This shaft carries one driven wheel of a rail cart and takes the drive from a hollow-shaft reducer. Distances are from the wheel's middle, inward unless stated.

The hub is 84 mm long with an 80 H7 bore. It is pressed on from the outer end, followed by a spacer that reaches the outer bearing. Two bearings, 75 mm bore and 31 wide, start 81 mm either side. On the wheel's side of each, a seal runs on 90 mm, the outer one on the spacer. A 70 mm seal sits at 130 to 141. The reducer's bore is 55 mm, from 183 to 383. A coupling with 50 H7 bore begins at 393 and ends at 468.

The wheel brings 43 kN. The reducer gives up to 1330 N m to either side and presses on the shaft with up to 7.3 kN. Our lathe takes 1 m. 60 a year.

Everything but the wheel, spacer and outer bearing slides on from the inner end, so the diameters fall that way: 90 mm collar, 75 bearing, 70 seal land, 65 body, 55 reducer and 50 coupling. The shaft is 587 mm long, turned from both ends in 42CrMo4, with its seats ground between centres.

The wheel load gives 21.5 kN x 96.5 mm = 2.1 kN m at the 80 mm seat; the reducer adds 7.3 x 186 / 2 = 0.7. That is just over 60 MPa with the keyway taken off. Full torque through the 50 mm end gives 54 MPa of shear on the plain section.

The hub stops against the collar. Its seat ends 2 mm inside the hub, so the spacer bears on the hub. A cone on the collar leads the seal's lip on. Circlips hold both bearings and the reducer. Three closed keyways, 22, 16 and 14 mm wide, lie in one line.

CAD program (CadQuery, mm):

```python
"""Geared shaft. z = 0 is the wheel's middle and z points outward, so the brief's inward distances lie at negative z."""

import math
import cadquery as cq

GAUGE = 1435  # between the inner faces of the rail heads
RAIL_HEAD = 51
RAIL_X = (GAUGE + RAIL_HEAD) / 2
HUB_L = 84
LEAD = 1  # lead-in chamfer
BEARING_W = 31
SEAL_SEAT = 14
SEAL_LEAD = (2.5, 6)  # depth and length of the cone that leads its lip onto collar and spacer
HOUSING_AT = 67
BEARING_AT = HOUSING_AT + SEAL_SEAT
SEAT_D, SEAT_PRESS = 80, 0.06  # the wheel's seat, H7/s6
JOURNAL_D, JOURNAL_PRESS = 75, 0.02  # the bearings' seats, m6
COLLAR_D, BODY_D = 90, 65
STUB_D, STUB_PRESS = 50, 0.05  # the couplings' seats, H7/s6
QUILL_D, QUILL_PLAY = 55, 0.02  # the reducer's seat
LAND_D, LAND_END = 70, 150  # where a driven shaft passes its cover
CENTRE_DEEP = 6  # 60 degree centre holes
JOURNAL_RING = (72, 2.65, 2.5, 7)  # DIN 471 for 75: groove, its width, the ring's thickness and width
QUILL_RING = (52, 2.15, 2, 5.4)  # DIN 471 for 55
WHEEL_KEY = (22, 14, 70, 9, 5.4)  # DIN 6885: width, height, length, depth in shaft and in hub
STUB_KEY = (14, 9, 63, 5.5, 3.8)
QUILL_KEY = (16, 10, 140, 6, 4.3)
COUPLING_X = 275
COUPLING_L = 75
SHAFT_GAP = 2
CLIP_AT = BEARING_AT + BEARING_W
SHAFT_END = CLIP_AT + 9
STUB_SHOULDER = RAIL_X - COUPLING_X - COUPLING_L
STUB_END = RAIL_X - COUPLING_X - SHAFT_GAP
STUB_KEY_AT = (STUB_SHOULDER + STUB_END) / 2
REDUCER_X = -460
QUILL_L = 200
QUILL_AT = RAIL_X + REDUCER_X  # inward of the wheel's middle
QUILL_FROM, QUILL_TO = QUILL_AT - QUILL_L / 2, QUILL_AT + QUILL_L / 2
SIDES = (-1, 1)


def turned(points):
    """A round piece, revolved from half its section, given as (radius, z)."""
    return cq.Workplane("XZ").polyline(points).close().revolve(360, (0, 0, 0), (0, 1, 0))


def keyway(key, d, z):
    """The closed keyway of a key in a shaft of diameter d, on the +x side."""
    return cq.Workplane("YZ", origin=(d / 2 - key[3], 0, z)).slot2D(key[2], key[0], 90).extrude(key[1])


SEAT_END = HUB_L / 2 - 2  # the seat ends inside the hub, so that the spacer bears on the hub


def wheel_shaft_section(driven, geared):
    """(radius, z) from the outer end to the inner end, without the circlip grooves."""
    journal, seat, collar, c = (JOURNAL_D + JOURNAL_PRESS) / 2, (SEAT_D + SEAT_PRESS) / 2, COLLAR_D / 2, LEAD
    land, body, quill, stub = LAND_D / 2, BODY_D / 2, (QUILL_D - QUILL_PLAY) / 2, (STUB_D + STUB_PRESS) / 2
    points = [(journal - c, SHAFT_END), (journal, SHAFT_END - c), (journal, SEAT_END), (seat - c, SEAT_END), (seat, SEAT_END - c), (seat, -HUB_L / 2),
              (collar - c, -HUB_L / 2), (collar, -HUB_L / 2 - c), (collar, SEAL_LEAD[1] - BEARING_AT), (collar - SEAL_LEAD[0], -BEARING_AT),
              (journal, -BEARING_AT), (journal, c - SHAFT_END), (journal - c, -SHAFT_END)]
    if driven:
        plain = [(body, c - STUB_SHOULDER), (body - c, -STUB_SHOULDER)]
        stepped = [(body, c - QUILL_FROM), (body - c, -QUILL_FROM), (quill, -QUILL_FROM), (quill, c / 2 - STUB_SHOULDER), (quill - c / 2, -STUB_SHOULDER)]
        points += [(land, -SHAFT_END), (land, 5 - LAND_END), (body, -LAND_END), *(stepped if geared else plain), (stub, -STUB_SHOULDER), (stub, c - STUB_END), (stub - c, -STUB_END)]
    return points


def between_centres(points):
    """A shaft's section, closed through a centre hole in each end."""
    (_, top), (_, bottom), r = points[0], points[-1], CENTRE_DEEP * math.tan(math.radians(30))
    return [(0, top - CENTRE_DEEP), (r, top), *points, (r, bottom), (0, bottom + CENTRE_DEEP)]


def groove(ring, z0, z1):
    """A circlip's groove, to be cut from the shaft."""
    return turned([(ring[0] / 2, z0), (ring[0], z0), (ring[0], z1), (ring[0] / 2, z1)])


driven = True
geared = True

shaft = turned(between_centres(wheel_shaft_section(driven, geared)))
for s in SIDES:
    shaft = shaft.cut(groove(JOURNAL_RING, s * CLIP_AT, s * (CLIP_AT + JOURNAL_RING[1])))
shaft = shaft.cut(keyway(WHEEL_KEY, SEAT_D, 0))
if driven:
    shaft = shaft.cut(keyway(STUB_KEY, STUB_D, -STUB_KEY_AT))
if geared:
    shaft = shaft.cut(groove(QUILL_RING, -QUILL_TO - QUILL_RING[1], -QUILL_TO))
    shaft = shaft.cut(keyway(QUILL_KEY, QUILL_D, -QUILL_AT))

result = shaft
```
